This cross shaft turns the two arms that raise a sewer camera. Places are measured from its middle, the same to both sides.

- Bronze worm wheel in the middle: bore 19 mm, hub 25.6 mm long. It drives through a tolerance ring, 17 x 19 x 15 mm, that slips at 24 N m; the wheel must stay centred while it slips.
- Ball bearings 15 x 24 x 5 mm, inner faces at 45 mm.
- Lip seals for a 15 mm shaft, from 51 to 58 mm.
- Arms 7.94 mm thick with 10 mm square holes, inner faces at 60 mm, each held by a washer and an M5 screw. Both arms must point the same way.
- The shaft is pushed in from one side through 21.5 mm openings, before the bearings.
- Sewer water outside the seals.
- Needed: 200 a year.

Water reaches the ends and the seals run on the bare shaft, so it is turned from 316 stainless and its seats are ground in line.

The tolerance ring lies in a groove 17 mm across and 15.2 mm wide. A ring alone would let the wheel wander as it slips, so a land of 18.92 mm on either side carries the 19 mm bore. The lands still pass the 21.5 mm openings.

Outside them the shaft is 17 mm, and steps down at 45 mm to 15.01 mm, which stops the bearings. The same diameter serves the seals. But they go on over the ends, and if this diameter stopped at 60 mm in a sharp edge, it would cut their lips. So it has a smooth 30 degree lead-in there, just outside the seals, from 15.01 mm at 58.8 mm down to 13.6 mm at 60 mm.

Each end is turned to 13.6 mm, then milled to a 9.96 mm square whose corners keep that round. It ends 0.4 mm inside the arm's outer face, so the washer clamps the arm and not the shaft. With the torque shared, a square sees 12 N m, about 60 MPa in torsion.

CAD program (OpenSCAD, mm):

```openscad
// Lift shaft. Two lands centre the worm wheel. The tolerance ring in the groove between them slips at 24 N m, before the motor stalls

$fn = 96;
eps = 0.01;

M5_PITCH = 0.8;
M5_CORE = 4.2;
BEARING_6802 = [15, 24, 5];
LEAD_IN = 0.5;
PLAY = 0.04;  // comes off a shaft that slides into its hole
FIRM = 0.01;  // grip of a bearing, on its shaft (k6) and in its seat (N7)
ARM_T = 7.94;
ARM_X = 60;
ARM_SQUARE = 10;
HOUSE_BOSS_END = 58;
WELL_NARROW = 13;
WORM_WHEEL_BORE = 19;
SLIP_D = 17;  // the tolerance ring between lift shaft and worm wheel
SLIP_W = 15;
LIFT_SEAL_W = 7;
LIFT_LEAD = 1.2;  // a 30 degree lead-in for the seals' lips, down to the round across the square's corners
LIFT_CORNERS = 13.6;

// The radius of a shaft in that bearing; a small bearing bears less grip.
function journal(bearing) = (bearing[0] + min(FIRM, bearing[0] / 1000)) / 2;

LIFT_BEARING = HOUSE_BOSS_END - LIFT_SEAL_W - 1 - BEARING_6802[2];
LIFT_SHAFT_END = ARM_X + ARM_T - 0.4;

// Blind tapped hole down from the origin, drilled two pitches deeper than the thread.
module tap(m, core, pitch, depth) {
    translate([0, 0, -depth])
        cylinder(d = m, h = depth + eps);
    translate([0, 0, -depth - 2 * pitch])
        cylinder(d = core, h = depth + 2 * pitch);
}

module lift_shaft() {
    r = journal(BEARING_6802);
    middle = SLIP_D / 2;
    land = (WORM_WHEEL_BORE - 2 * PLAY) / 2;
    square_half = ARM_SQUARE / 2 - PLAY / 2;
    edge = 0.4;

    half = [
        [middle, SLIP_W / 2 + 0.1],
        [land, SLIP_W / 2 + 0.1],
        [land, WELL_NARROW - LEAD_IN],
        [land - LEAD_IN, WELL_NARROW],
        [middle, WELL_NARROW],
        [middle, LIFT_BEARING - edge],
        [middle - edge, LIFT_BEARING],
        [r, LIFT_BEARING],
        [r, ARM_X - LIFT_LEAD],
        [LIFT_CORNERS / 2, ARM_X],
        [LIFT_CORNERS / 2, LIFT_SHAFT_END],
        [0, LIFT_SHAFT_END]
    ];

    difference() {
        rotate_extrude()
            polygon(concat(
                [for (i = [len(half) - 1 : -1 : 0]) [half[i][0], -half[i][1]]],
                half
            ));

        // the shaft's two ends, along z
        for (side = [0, 1])
            mirror([0, 0, side]) {
                translate([0, 0, ARM_X])
                    linear_extrude(height = LIFT_SHAFT_END - ARM_X + eps)
                        difference() {
                            circle(r = r + 1);
                            square(2 * square_half, center = true);
                        }
                translate([0, 0, LIFT_SHAFT_END])
                    tap(5, M5_CORE, M5_PITCH, 12);
            }
    }
}

lift_shaft();
```
